Please close the top of a machine's column, a steel tube 200 mm square with an 8 mm wall, with a welded plate that carries the machine's upper frame.

From the column's axis: a spacer block 180 mm square rests centrally on the plate. Four M20 screws come down through it at (±42, ±42) and reach 22 mm below its underside. A 36 mm tie rod passes through the centre and presses the block down with 100 kN. A door header 40 mm thick hangs under the plate, outside the tube, with its end 1 mm from the tube's wall, on one M12 screw from below. That screw is 123 mm from the axis in x and 80 mm in y, in a different quadrant at each column. One plate should serve all four corners. Make eight a year.

The M20 screws end inside the tube, where no nut can be reached once the plate is welded on. So the plate itself is tapped. At 20 mm thick it gives them one diameter of thread.

The block is 180 mm square and the tube's bore 184 mm, so the load crosses only a 2 mm gap to the walls. That is mostly shear: 100,000 N / (4 × 180 × 20) = 7 MPa.

The header's screw needs metal outside the tube. A plate 290 mm square leaves 16 mm beyond an M12 thread at 123 mm. I put that thread in all four quadrants, so one plate fits every corner. The tie rod gets a 40 mm hole.

The plate is welded to the tube with a fillet with 6 mm legs round the outside. It would reach 5 mm into a square-edged header, whose end stands only 1 mm off. So I ask the header's designer for an 8 mm chamfer on the upper edge of each end. It passes the weld's face with 2 mm to spare, and the plate stays the same at all four corners.

It is S235, cut from plate, with the holes made in a jig and the paint applied after welding.

The model, in FreeCAD:

```python
"""Column head."""

import FreeCAD as App
import Part
from FreeCAD import Vector

FLANGE_W = 290
FLANGE_T = 20
SPACER_BOLT = 42
TIE_HOLE = 40
HEADER_BOLT = (123, 80)


def corners(x, y):
    return [(x, y), (-x, y), (-x, -y), (x, -y)]


def rounded(width, depth, height, radius):
    box = Part.makeBox(width, depth, height, Vector(-width / 2, -depth / 2, 0))
    upright = [e for e in box.Edges if e.BoundBox.ZLength > height / 2]
    return box.makeFillet(radius, upright)


def sink(shape, points, d, depth):
    return shape.cut([Part.makeCylinder(d / 2, depth, Vector(x, y, FLANGE_T - depth)) for x, y in points])


SPACER_BOLTS = corners(SPACER_BOLT, SPACER_BOLT)

plate = rounded(FLANGE_W, FLANGE_W, FLANGE_T, 12)
plate = sink(plate, [(0, 0)], TIE_HOLE, FLANGE_T)
plate = sink(plate, SPACER_BOLTS, 20, FLANGE_T)
plate = sink(plate, corners(*HEADER_BOLT), 12, FLANGE_T)

result = plate
Part.show(result)
```
